When a bottle-top dispenser is primed, its pump sends liquid back into the bottle. This part leads that liquid down from the valve block, which sits on the bottle's rim.

Heights are from the rim, and radii from the bottle's axis. The block's return duct is 3 mm wide and ends in a vertical socket in its underside, 4.8 mm in diameter, 8 mm deep, with a tapered mouth, at 10.5 mm radius. The bottle's mouth is 30 mm wide and its neck ends 29 mm down. The intake parts on the axis reach out to 6.1 mm radius. An air vent opens in the block's underside on the far side, and the returning stream must not wet it.

Flow is up to 25 ml in 3 s, into an open bottle. Liquids are water, ethanol, dilute acids and bleach. The part must stay in place by itself, pull out by hand for cleaning, and bear steam at 121 °C. Plan for 20,000 a year.

A plain length of tube does this job. FEP resists all the reagents, bears 121 °C and can be extruded, so each piece only has to be cut.

The outside is 5 mm, 0.2 mm more than the socket, so the tube seals and holds by its own squeeze. It weighs under 2 g, and its open end carries hardly any pressure. With 1 mm of wall the bore is 3 mm, the same as the duct. At 25 ml in 3 s the liquid moves at 8.3/7.1 = 1.2 m/s.

Of the 60 mm length, 8 mm sits in the socket and 52 mm hangs below the rim. The stream thus leaves about 18 mm below the neck, well away from the vent. At its radius the tube clears the bottle's mouth by 2 mm and the intake parts by 1.9 mm.

The top is cut square to meet the socket's floor, and the lower end is cut at 45°.

The model, in CadQuery:

```python
"""Return tube."""

import math

import cadquery as cq

TUBE_D = 5
TUBE_WALL = 1
RETURN_L = 60
RETURN_TUBE = (TUBE_D, TUBE_WALL, RETURN_L, 45)


def tube(d, wall, length, slant=0):
    """A tube from z = 0 up; a slanted lower end is open toward +x."""
    rise = math.tan(math.radians(slant))
    # the blank starts below z = 0 and is trimmed along the slant
    below = (
        cq.Workplane("XZ")
        .polyline([(-d, -2 * d), (d, -2 * d), (d, 1.5 * d * rise), (-d, -d / 2 * rise)])
        .close()
        .extrude(d, both=True)
    )
    return (
        cq.Workplane("XY")
        .workplane(offset=-d)
        .circle(d / 2)
        .circle(d / 2 - wall)
        .extrude(length + d)
        .cut(below)
    )


result = tube(*RETURN_TUBE)
```
